Under each of a circuit breaker's two legs, a base must join an upright hollow steel post, 100 x 200 mm outside and 84 x 184 mm inside, to four M20 foundation anchors. The anchors stand on 110 x 260 mm about the post's centre, with the 260 mm along the post's longer side, fore and aft. Outdoors in all weathers, each base bears half of 1,000 kg, or 4.9 kN, and the pull of the line conductors adds a fore-and-aft moment of 3 x 750 N x (1.43 + 2.41 m) / 2 = 4.3 kNm; 600 are needed a year.

The moment decides this plate. It pulls on one pair of anchors with 4.3 kNm / 0.26 m = 16.5 kN, if I ignore the weight that helps to hold the leg down. Those anchors stand 30 mm outside the post's face. In a plate 160 mm wide and 15 mm thick, the bending stress there is 16,500 N x 30 mm / (160 x 15² / 6) = 83 MPa, well below the 235 MPa at which S235 yields.

The same 30 mm leaves room for a nut and its socket beside the post. At 160 x 320 mm the plate keeps 14 mm or more of steel outside each 22 mm anchor hole.

I cut it by laser, weld it to the post and have the leg galvanised. A 40 mm hole in the middle opens into the post, so that the zinc can run in and out.

The part in FreeCAD (millimetres):

```python
"""Leg foot."""

import FreeCAD as App
import Part
from FreeCAD import Vector


def corners_of(wide, high, centre=(0, 0)):
    return [(centre[0] + i * wide / 2, centre[1] + j * high / 2) for i in (-1, 1) for j in (-1, 1)]


CLEAR = {3: 3.4, 4: 4.5, 5: 5.5, 6: 6.6, 8: 9, 10: 11, 12: 13.5, 16: 17.5, 20: 22}
POST_DRAIN = 40
LEG_PLATE, LEG_PLATE_T, LEG_BOLTS = (160, 320), 15, corners_of(110, 260)


def panel(wide, high, thick, radius):
    """A plate centred on the origin, standing on XY, with rounded corners."""
    box = Part.makeBox(wide, high, thick, Vector(-wide / 2, -high / 2, 0))
    upright = [e for e in box.Edges if abs(e.CenterOfMass.z - thick / 2) < 1e-6]
    return box.makeFillet(radius, upright)


def drill(shape, diameter, start, end, places=((0, 0),)):
    """Round holes at places on XY, from start to end along Z."""
    tools = [Part.makeCylinder(diameter / 2, end - start, Vector(u, v, start)) for u, v in places]
    return shape.cut(tools)


hole = CLEAR[20]
vent = POST_DRAIN

plate = panel(*LEG_PLATE, LEG_PLATE_T, 6)
plate = drill(plate, hole, 0, LEG_PLATE_T, LEG_BOLTS)
plate = drill(plate, vent, 0, LEG_PLATE_T)  # lets the zinc through the post

result = plate
Part.show(result)
```
